- Lower housing of a quadcopter's hub: keeps rain off the electronics and holds two boards. Battery and arm loads bypass it.
- Datum: centre of the metal core plate's top face, on which it stands.
- Two arm sockets, 28 x 28 mm, sit on the plate along ±y from 40 to 80, with 3 mm foam round them at y = 74.5 to 77.5.
- Lid: 166 x 162 mm; its edge arches across x at 240 mm radius, crest at z = 38.75. Foam tape 3 x 3 mm between, squeezed to 2.
- Power board: M2.5 at (-52 ±16, -13 ±45), underside z = 6.75. Its 5.2 x 10.2 mm plug passes down at (-67.5, 22.5).
- Radio: M2.5 at (52 ±14, ±26), underside z = 4.75; a 16 x 26 mm thermal pad at x = 58 must touch the plate.
- Through the floor: four 5.5 mm hexagon standoffs at (±22, ±52); eight M2.5 heads at (±45 and ±67, ±11); twelve M3 leg screws, on each diagonal at 84.2 out, and 51.2 out ±12.5; at the middle, cables within 13 mm of x = 0, from a 40 x 40 mm well in the plate.
- 150 a year.

This is a light shell with many local features, and its only main load is the squeeze under the leg screws' heads. At 150 a year a mould for it would be hard to justify, so it is sintered in PA12 with 1.5 mm walls and floor.

The twelve leg screws clamp the floor to the core plate, so the body needs no fixings of its own. The floor is cut away under the arm sockets, between them for the cables, round the standoffs and round the screw heads; those joints stay metal to metal. A 17 x 27 mm window lets the radio's pad reach the plate, which becomes its heat sink.

The upper edge follows the lid's arch 2 mm lower and turns inward to a ledge 3.5 mm wide, enough for the 3 mm tape. Collars round the two arm openings give the socket foam a seat with the same 2 mm gap, and a drain in front lets water out.

Boards stand on 6.5 mm bosses with holes for heat-set M2.5 inserts, because screws cut straight into nylon would wear with repeated service.

CAD program (FreeCAD, mm):

```python
"""Hub body. The origin is the middle of the core plate, 1.25 below the brief's datum on its top face."""

import math
import FreeCAD as App
import Part
from FreeCAD import Vector


def corners(x, y):
    return [(x, y), (-x, y), (-x, -y), (x, -y)]


HUB_Z = 298  # middle of the core plate above the ground
SOCKET, PLATE_T = 28, 2.5
ARM_STEP = (SOCKET + PLATE_T) / 2  # the plain arms lie this far under the core plate, the pod arms over it
HUB_ROWS = ((PLATE_T / 2, 77, 78), (13, 81, 80), (24, 83, 81), (52, 83, 81))
HUB_BULGE, HUB_CORNER, HUB_WALL = 5, 14, 1.5
SEAM_Z, SEAM_R = 40, 240  # the seam is an arch across the pod arms
FOOT_R, LEG_LEAN = 268, 35
CLEAR = {2: 2.4, 2.5: 2.9, 3: 3.4}
INSERT_L, INSERT_GRIP = {2: 3, 2.5: 4, 3: 6}, 0.08
GAP = 0.3  # beside a sintered face
SOCKET_MOUTH = 80
SOCKET_SCREWS = [(x, y) for x in (-35, -13) for y in (-11, 11)]  # from the mouth
STRAP_Z = ARM_STEP + SOCKET / 2
LEG_SCREWS = [(24, 0), (-9, 12.5), (-9, -12.5)]  # from where the leg's axis meets the core plate
LEG_TOP_Z = HUB_Z - PLATE_T / 2
LEG_TOP_R = FOOT_R - LEG_TOP_Z * math.tan(math.radians(LEG_LEAN))
FLOOR_Z = PLATE_T / 2 + HUB_WALL
SEAM_GAP = 2
GASKET_W = 3
SOCKET_SEAL_Y = 74.5  # inner edge of the foam round the upper sockets
LID_SCREWS = corners(22, 52)
STANDOFF_AF = 5.5
BAY_X = 52
POWER_AT = (-BAY_X, -13)
POWER_HOLES = corners(16, 45)
POWER_Z = 8
POWER_PAYLOAD = (-15.5, 35.5)
XT30_SIZE = (5.2, 10.2, 15)
RADIO_HOLES = corners(14, 26)
RADIO_Z = 6
RADIO_PAD, RADIO_PAD_X = (16, 26, 6), 58
PAYLOAD_DROP = (POWER_AT[0] + POWER_PAYLOAD[0], POWER_AT[1] + POWER_PAYLOAD[1])
PAYLOAD_SLOT = (XT30_SIZE[0] + 2, XT30_SIZE[1] + 2, 2.5)


def block(x, y, z):
    """A box between limits; a single number is a width about the middle."""
    (x0, x1), (y0, y1), (z0, z1) = (sorted(v) if isinstance(v, tuple) else (-v / 2, v / 2) for v in (x, y, z))
    return Part.makeBox(x1 - x0, y1 - y0, z1 - z0, Vector(x0, y0, z0))


def bosses(points, d, z0, z1):
    """Upright cylinders from z0 to z1."""
    return [Part.makeCylinder(d / 2, abs(z1 - z0), Vector(x, y, min(z0, z1))) for x, y in points]


def hub_plan(z, half_x, half_y, inset):
    x, y, cx, cy = half_x - inset, half_y - inset, half_x - inset - HUB_BULGE, half_y - inset - HUB_BULGE
    r = HUB_CORNER - inset
    # radii and centres of the bulged sides
    rx = (cy**2 + HUB_BULGE**2) / (2 * HUB_BULGE)
    ry = (cx**2 + HUB_BULGE**2) / (2 * HUB_BULGE)
    a, b = Vector(x - rx, 0, 0), Vector(0, y - ry, 0)
    # centre of the corner arc that touches both sides
    span = (b - a).Length
    u = (b - a).normalize()
    t = ((rx - r)**2 - (ry - r)**2 + span**2) / (2 * span)
    h = math.sqrt((rx - r)**2 - t**2)
    c = a + u * t + Vector(-u.y, u.x, 0) * h
    to_x, to_y = (c - a).normalize(), (c - b).normalize()
    p = c + to_x * r
    m = c + (to_x + to_y).normalize() * r
    q = c + to_y * r
    edges = []
    for s in (1, -1):
        for arc in (
            ((p.x, -p.y), (x, 0), (p.x, p.y)),
            ((p.x, p.y), (m.x, m.y), (q.x, q.y)),
            ((q.x, q.y), (0, y), (-q.x, q.y)),
            ((-q.x, q.y), (-m.x, m.y), (-p.x, p.y)),
        ):
            edges.append(Part.Arc(*[Vector(s * px, s * py, z) for px, py in arc]).toShape())
    return Part.Wire(edges)


def hub_skin(inset=0.0):
    lower = Part.makeLoft([hub_plan(*row, inset) for row in HUB_ROWS[:-1]], True)
    upper = Part.Face(hub_plan(*HUB_ROWS[-2], inset)).extrude(Vector(0, 0, HUB_ROWS[-1][0] - HUB_ROWS[-2][0]))
    return lower.fuse(upper).removeSplitter()


def under_seam(lift=0.0):
    arch = Part.makeCylinder(SEAM_R + lift, 200)
    arch.Placement = App.Placement(Vector(0, -100, SEAM_Z - SEAM_R), App.Rotation(Vector(1, 0, 0), -90))
    return arch


def spun(points, angle):
    c, s = math.cos(math.radians(angle)), math.sin(math.radians(angle))
    return [(x * c - y * s, x * s + y * c) for x, y in points]


def shifted(points, dx, dy=0):
    return [(x + dx, y + dy) for x, y in points]


def socket_screws(*arms):
    return [p for k in arms for p in spun(shifted(SOCKET_SCREWS, SOCKET_MOUTH), 90 * k)]


def insert_holes(points, d, z):
    return bosses(points, d + 1 - INSERT_GRIP, z, z - (INSERT_L[d] + 1))


ALL_LEG_SCREWS = [p for k in range(4) for p in spun(shifted(LEG_SCREWS, LEG_TOP_R), 45 + 90 * k)]

power, radio = shifted(POWER_HOLES, *POWER_AT), shifted(RADIO_HOLES, BAY_X)
seat_w, seat_z, seat_y = SOCKET + 2 * SEAM_GAP, STRAP_Z + SEAM_GAP, SOCKET_SEAL_Y + GASKET_W + GAP

room = hub_skin(HUB_WALL)
room = room.common(under_seam(-SEAM_GAP - HUB_WALL))  # leaves the gasket's ledge
room = room.cut(block(200, 200, (0, FLOOR_Z)))

collar_skin = hub_skin(HUB_WALL / 2)
collars = []
for s in (1, -1):
    collar = block(seat_w + 2 * HUB_WALL, (s * (SOCKET_SEAL_Y - GAP), s * 90), (FLOOR_Z, seat_z + HUB_WALL))
    collars.append(collar.common(collar_skin))

body = hub_skin().common(under_seam(-SEAM_GAP))
body = body.cut(room)
opening = Part.Face(hub_plan(20, *HUB_ROWS[-1][1:], GASKET_W + 0.5))
body = body.cut(opening.extrude(Vector(0, 0, SEAM_Z)))
for collar in collars:
    body = body.fuse(collar)
body = body.removeSplitter()
for points, top in ((power, POWER_Z), (radio, RADIO_Z)):
    for boss in bosses(points, 6.5, FLOOR_Z, top):
        body = body.fuse(boss)
    body = body.removeSplitter()
    body = body.cut(insert_holes(points, 2.5, top))

cuts = [block(SOCKET + 2 * GAP, 200, (0, STRAP_Z + GAP))]  # over the upper sockets
for s in (1, -1):
    cuts.append(block(seat_w, (s * (SOCKET_SEAL_Y - 1), s * seat_y), (0, seat_z)))  # seat for the seal
    cuts.append(block(seat_w, (s * SOCKET_SEAL_Y, s * 90), (0, 9)))  # drain in front of it
cuts += bosses(socket_screws(0, 2), 5.5, 0, FLOOR_Z + 0.5)  # round the lower sockets' screw heads
cuts += bosses(LID_SCREWS, STANDOFF_AF + 3.5, 0, FLOOR_Z)
cuts += bosses(ALL_LEG_SCREWS, CLEAR[3], 0, FLOOR_Z)
slot = block(PAYLOAD_SLOT[0], PAYLOAD_SLOT[1], (0, FLOOR_Z))
slot = slot.makeFillet(PAYLOAD_SLOT[2], [e for e in slot.Edges if e.BoundBox.ZLength > FLOOR_Z / 2])
cuts.append(slot.translated(Vector(*PAYLOAD_DROP, 0)))
cuts.append(block(RADIO_PAD[0] + 1, RADIO_PAD[1] + 1, (0, FLOOR_Z)).translated(Vector(RADIO_PAD_X, 0, 0)))
for tool in cuts:
    body = body.cut(tool)

result = body.removeSplitter()
Part.show(result)
```
